At a robot arm's shoulder, one rotary joint carries a second one whose axis is square to its own. A yoke connects their output flanges. Two are needed a year.

Datum: centre of the first flange's face, z out along its axis.

- The second flange lies at y = 47, z = 60 and faces +y.
- Both flanges are 45 mm across. Each has six M4 threads, 8 mm deep, on a 38 mm circle, and a 4 mm dowel on that circle, midway between two threads, standing out 6 mm. The first flange's dowel is at y = -19, the second's at z = 79.
- Each joint's body is 76 mm across and starts 1.6 mm behind its flange's face. The yoke turns over the first one; the second one turns about its flange's axis, from y = 45.4 to the far side.
- The arm leaves the second body at y = 0, square to that axis, on a neck 74 mm across, and swings 105° to either side of +z.
- Two flat cables of four 1.3 mm cores run from the centre of the first flange to the centre of the second, which they enter from outside.
- A cover will be screwed on outside, over the cables.
- Load: 45 N m about any axis in work, 120 N m at peak.

The yoke holds the second joint from one side only, so it bends like a bracket. The weakest free stretch is the upright strip, 41 mm wide and 9 mm thick, where two 3 mm holes take the cover's screws. At 45 N m it sees 45,000 / (35 × 9² / 6) = 95 MPa, and at 120 N m about 254 MPa. That is too much for 6061, which yields near 240, but about half of what 7075-T6 stands. It is milled from one block.

A round web sits on the first flange and a round cheek on the second, each 53 mm across with a 1 mm recess that centres it and leaves 0.6 mm to the joint's body. The web ends at z = 13, which leaves 9 mm to the turning body, but only 1.5 mm to the arm's neck at either end of its swing, so the web must not grow thicker. A 6.5 mm radius fills the inner corner.

The screw heads are sunk in both; the flange backs the cheek where they weaken it. The cables enter through a 12 mm hole, leave sideways through an 8 mm duct in the web, and go back in through the cheek's 12 mm hole.

The part in CadQuery (millimetres):

```python
"""Shoulder yoke. Its round web sits on a rolling module's flange at z = 0; a strut rises to the round cheek, at +y, which takes the flange of the bending module."""

import math
import cadquery as cq

SLIP = 0.04  # added to a recess that slides over a flange
CLEAR = {2: 2.2, 3: 3.4, 4: 4.5, 5: 5.5, 6: 6.6, 8: 9}  # clearance holes, ISO 273
CBORE = {3: 6, 4: 8, 5: 10, 6: 11, 8: 15}
DOWEL_L = 12  # ISO 2338 m6, in reamed holes

PORT_D = 8
WIRE_WAY = 12
flange, link_pcd, link_screw, link_screws = 45, 38, 4, 6

rise = 60  # from the yoke's seat to the axis
side = 47  # from the limb's middle to the output face
web = 13
duct = 7
CHEEK_T, CHEEK_SEAT, YOKE_RIM, YOKE_WAIST, RECESS, WEB_SEAT, WEB_FILLET, DOWEL_IN = 8, 4, 4, 6, 1, 2.5, 6.5, 6
COVER_SCREW = (10, 5)
SIDES = (1, -1)


def keyhole(plane, r, half, length):
    """A disc, blended into a strip that leaves it along +y."""
    x = half + WEB_FILLET
    y = math.sqrt((r + WEB_FILLET) ** 2 - x ** 2)
    blend = r / (r + WEB_FILLET)
    return (
        cq.Workplane(plane)
        .moveTo(half, length)
        .lineTo(half, y)
        .tangentArcPoint((x * blend, y * blend), relative=False)
        .threePointArc((0, -r), (-x * blend, y * blend))
        .tangentArcPoint((-half, y), relative=False)
        .lineTo(-half, length)
        .close()
    )


def drill(d, depth):
    """A blind hole along +z, which ends in the drill's point."""
    return (
        cq.Workplane("XZ")
        .polyline([(0, 0), (d / 2, 0), (d / 2, depth), (0, depth + 0.3 * d)])
        .close()
        .revolve(360, (0, 0), (0, 1))
    )


r = flange / 2 + YOKE_RIM
inner, outer = side - RECESS, side + CHEEK_T
half = r - YOKE_WAIST
yoke_foot = outer - duct - RECESS  # where the strut leaves the flange's plane, to rise at 45 degrees

web_plane = cq.Plane(origin=(0, 0, -RECESS))
cheek_plane = cq.Plane(origin=(0, inner, rise), xDir=(1, 0, 0), normal=(0, 1, 0))
web_top = cq.Workplane("XY", origin=(0, 0, web))
cheek_top = cq.Workplane(cheek_plane).workplane(offset=outer - inner)

yoke = (
    cq.Workplane("YZ")
    .moveTo(0, -RECESS)
    .lineTo(yoke_foot, -RECESS)
    .lineTo(outer, duct)
    .lineTo(outer, rise)
    .lineTo(inner, rise)
    .lineTo(inner, web + WEB_FILLET)
    .tangentArcPoint((inner - WEB_FILLET, web), relative=False)
    .lineTo(0, web)
    .close()
    .extrude(half, both=True)
    .union(keyhole(web_plane, r, half, r + 1).extrude(web + RECESS))
    .union(keyhole(cheek_plane, r, half, r + 1).extrude(outer - inner))
)

# flange recesses
yoke = (
    yoke
    .cut(cq.Workplane("XY").circle((flange + SLIP) / 2).extrude(-RECESS))
    .cut(cq.Workplane("XZ", origin=(0, side, rise)).circle((flange + SLIP) / 2).extrude(RECESS))
)

# web
yoke = (
    yoke
    .cut(cq.Workplane("XY").circle(WIRE_WAY / 2).extrude(duct + 3))
    .cut(drill(link_screw, DOWEL_L - DOWEL_IN + 1).translate((0, -link_pcd / 2, 0)))
    .copyWorkplane(web_top)
    .polarArray(link_pcd / 2, 0, 360, link_screws)
    .cboreHole(CLEAR[link_screw], CBORE[link_screw], web - WEB_SEAT)
)

# cheek
yoke = (
    yoke
    .copyWorkplane(cheek_top)
    .hole(WIRE_WAY)
    .copyWorkplane(cheek_top)
    .polarArray(link_pcd / 2, 0, 360, link_screws)
    .cboreHole(CLEAR[link_screw], CBORE[link_screw], CHEEK_T - CHEEK_SEAT)
    .copyWorkplane(cheek_top)
    .pushPoints([(0, -link_pcd / 2)])
    .hole(link_screw)
    .copyWorkplane(cheek_top)
    .pushPoints([(s * COVER_SCREW[0], r + COVER_SCREW[1]) for s in SIDES])
    .hole(3)
)

# wire duct
yoke = yoke.cut(drill(PORT_D, outer - 3).rotate((0, 0, 0), (1, 0, 0), 90).translate((0, outer, duct)))

result = yoke
```
